A sheet hood and its moving gear hang in front of a harvester's cross beam, one arm on each side. Please design the arm.

- **Front:** it meets the rear face of a 40 mm square cross tube, centre to centre. The tube is tilted 5° with the arm.
- **Rear:** it ends on a vertical mounting plate. The distance between the two along the arm's centreline is 459 mm, and the arm rises 5° toward the rear.
- **Hood:** its sheet lies on the arm's top face and is held by one M6 screw from above, 222 behind the cross tube. The screw must come out and go back many times.
- **Outer side:** a flat 6 mm side plate lies along it, in the same plane as the cross tube's end.

Weight and a person leaning on the front give 260 N m at the rear end. Lettuce and wash water reach every face. 50 a year.

Matching the cross tube keeps top, bottom and outer faces in one plane, so hood and side plate lie flat. The arm is therefore a 40 x 40 x 3 tube in stainless 304, which needs no coat that washing could lift.

Strength is no problem: 260 N m on 4,660 mm³ is 56 MPa at the rear end.

It is sawn to 459 mm on the centreline. The front end is square and the rear end is cut at 5°, so that it sits flat on the vertical plate while the arm slopes. A 9 mm hole 222 from the front takes an M6 rivet nut in the top wall, since 3 mm of wall gives too few threads for a screw that is often undone. The drill goes on through the lower wall, but that hole alone does not drain the arm: the front end lies lowest and the cross tube closes it, so wash water would stand there 217.5 x sin 5° = 19 mm deep. An 8 mm drain hole through the lower wall, 15 mm behind the front end, lets it out down to 11 x sin 5° = 1 mm, and stays clear of the weld to the cross tube.

The model, in CadQuery:

```python
"""Hood arm. x runs rearward from the middle of its length, and y is up. HOOD_SCREW_Y counts from the cross tube's front face, 40 ahead of the arm."""

import math
import cadquery as cq

RIVET_NUT = {6: (9, 5, 13), 8: (11, 8, 18), 10: (13, 8, 20)}  # as set: hole, where the thread starts, length
BEAM = 80
BEAM_Y = 565
GANTRY_T = 10
GANTRY_FRONT = BEAM_Y - BEAM / 2 - GANTRY_T
HOOD_AT = (8, 818)
HOOD_TILT = 5
HOOD_SCREW_Y = 262
HOOD_DRAIN = (15, 8)  # how far behind the arm's front end, and its diameter
HOOD_ARM = (GANTRY_FRONT - 8 - HOOD_AT[0]) / math.cos(math.radians(HOOD_TILT)) - 20 * math.tan(math.radians(HOOD_TILT)) - 40

w = 40
h = 40
wall = 3
length = HOOD_ARM
across = [(HOOD_SCREW_Y - 40 - HOOD_ARM / 2, 0)]
mitre = w * math.tan(math.radians(HOOD_TILT))

bore = (
    cq.Workplane("YZ")
    .rect(w - 2 * wall, h - 2 * wall)
    .extrude(length / 2 + w, both=True)
    .edges("|X")
    .fillet(wall)
)
ends = (
    cq.Workplane("XY")
    .polyline([(-length / 2, -w), (length / 2 - mitre, -w), (length / 2 + mitre, w), (-length / 2, w)])
    .close()
    .extrude(h, both=True)
)
tube = (
    cq.Workplane("YZ")
    .rect(w, h)
    .extrude(length / 2 + w, both=True)
    .edges("|X")
    .fillet(2 * wall)
    .cut(bore)
    .intersect(ends)
)

# Holes for rivet nuts.
tube = tube.cut(cq.Workplane("XZ").pushPoints(across).circle(RIVET_NUT[6][0] / 2).extrude(w, both=True))

# through the lower wall only, at the arm's low end
drain = (
    cq.Workplane("XZ", origin=(HOOD_DRAIN[0] - length / 2, -w / 2, 0))
    .circle(HOOD_DRAIN[1] / 2)
    .extrude(-(wall + 1))
)

result = tube.cut(drain)
```
